- Carries six lines along the back of a moving beam, from one drag chain towards the next: diameters 10, 9, 8, 7, 6 and 4 mm.
- Datum: the beam's underside and its flat, vertical back face, 160 mm high, in aluminium 14 mm thick.
- Five lines arrive at one end, with about 1.07 m between their two bends; the 4 mm line joins them from behind, partway along. All leave at the other end.
- Below: an angle bracket reaches 89 mm above the datum, and a 4 mm sensor cable runs over it along the beam's back, up to 95.5 mm. Above: a tray's lip hangs down to 143 mm, 121 mm behind the beam.
- An oil lubricator stands 190 mm behind the beam, and a motor 205 mm.
- The beam accelerates at up to 10 m/s²; fine dust.
- 60 a year.

Six lines add up to 44 mm side by side, so a channel 96 mm wide inside holds them in one layer, with room to keep power apart from signals. Lying loose they wouldn't stay there: even with a friction of 0.4 they slide from 4 m/s² on, and the beam reaches 10. So the floor has slots for 4.8 mm cable ties, 6 mm long and 3 mm wide, in four rows 250 mm apart: at 15 and 30 mm from the beam for the 10 mm motor cable, and at 45 and 85 mm for the other five lines.

It is 2 mm DC01 sheet, laser cut, folded twice and powder coated. The length is 950 mm, short of both bends, and the ends stay open so that the lines can turn in and out.

The two legs differ. The one against the beam is 40 mm high and takes four M5 screws, 300 mm apart and 30 mm up, above the cables. The outer leg is only 18 mm: higher than the thickest line, yet low enough to lay cables in from behind once the beam is up.

With its floor 98 mm above the beam's underside, the trough passes 9 mm over the bracket and 2.5 mm over the sensor cable, and its tall leg ends at 138 mm, below the tray. The ties run under the floor and are about 1.4 mm thick, which still leaves 1 mm over the sensor cable.

CAD program (build123d, mm):

```python
"""Cable trough. x = 0 is the beam's back face; z = 0 is the underside of the trough's floor, 98 above the beam's underside."""

import math
from dataclasses import dataclass
from build123d import *

TRAY_T = 2
TROUGH_L = 950
TROUGH_W = 100
TROUGH_LEGS = (40, 18)
TIE_SLOT, TIE_SLOT_PITCH = (6, 3), 250  # for 4.8 mm cable ties, in four rows
TIE_SLOT_X = (15, 30, 45, 85)  # a pair for the motor cable, and a pair for the other five lines
CLEARANCE = {3: 3.4, 4: 4.5, 5: 5.5, 6: 6.6, 8: 9, 10: 11}  # ISO 273 medium
COUNTERBORE = {3: 6.5, 4: 8, 5: 10, 6: 11}
BACK = (1, 0, 0)
FAR = (0, 1, 0)


def frame(origin, z, x=None):
    return Plane(origin=origin, x_dir=x, z_dir=z).location


@dataclass
class Holes:
    """A row of like holes. Each spot lies in the mouth, its z pointing out of the metal."""

    spots: list
    d: float
    depth: float
    pitch: float = 0  # tapped
    blind: bool = False
    sink: tuple = (0, 0)  # counterbore: diameter, depth
    reamed: bool = False

    @property
    def drill_d(self):
        return self.d - 0.25 if self.reamed else math.ceil(round(10 * (self.d - self.pitch), 3)) / 10

    @property
    def drill_depth(self):
        return self.depth + self.blind * (0.5 if self.reamed else 3 * self.pitch)


def spots(face, *points):
    return [frame(point, face) for point in points]


def clear(m, where, depth, sunk=0):
    return Holes(where, CLEARANCE[m], depth, sink=(COUNTERBORE[m], sunk) if sunk else (0, 0))


TROUGH_BOLTS = clear(5, spots(BACK, *((TRAY_T, 25 + 300 * i, TROUGH_LEGS[0] - 10) for i in range(4))), TRAY_T)


def hole_cutter(row):
    """One hole of a row: counterbore, bore, and for a blind one the tap drill with its point."""
    r, core, (sink_d, sunk) = row.d / 2, row.drill_d / 2, row.sink
    outline = [(0, 0), *([(sink_d / 2, 0), (sink_d / 2, -sunk)] if sunk else []), (r, -sunk), (r, -row.depth)]
    if row.drill_depth > row.depth:
        outline += [(core, -row.depth), (core, -row.drill_depth)]
    return turned(*outline, (0, -row.drill_depth - row.blind * 0.6 * core))


def drill(*rows):
    for row in rows:
        cutter = hole_cutter(row)
        with Locations(*row.spots):
            add(cutter, mode=Mode.SUBTRACT)


def turned(*outline):
    """A body of revolution about z from (radius, z) points."""
    with BuildPart() as body:
        with BuildSketch(Plane.XZ):
            Polygon(*outline, align=None)
        revolve(axis=Axis.Z)
    return body.part


def folded(t, *middle, radius=0):
    """Section of a bent sheet along its middle line; the inner radius is one thickness unless given."""
    with BuildSketch() as section:
        with BuildLine():
            FilletPolyline(*middle, radius=(radius or t) + t / 2)
        trace(line_width=t)
    return section.sketch


mid = TRAY_T / 2
with BuildPart() as trough:
    extrude(Plane.XZ * folded(TRAY_T, (mid, TROUGH_LEGS[0]), (mid, mid), (TROUGH_W - mid, mid), (TROUGH_W - mid, TROUGH_LEGS[1])), TROUGH_L, FAR)
    with BuildSketch():
        with Locations(*((x, TROUGH_L / 2 + (i - 1.5) * TIE_SLOT_PITCH) for x in TIE_SLOT_X for i in range(4))):
            SlotOverall(*TIE_SLOT, rotation=90)
    extrude(amount=TRAY_T, mode=Mode.SUBTRACT)
    drill(TROUGH_BOLTS)

result = trough.part
```
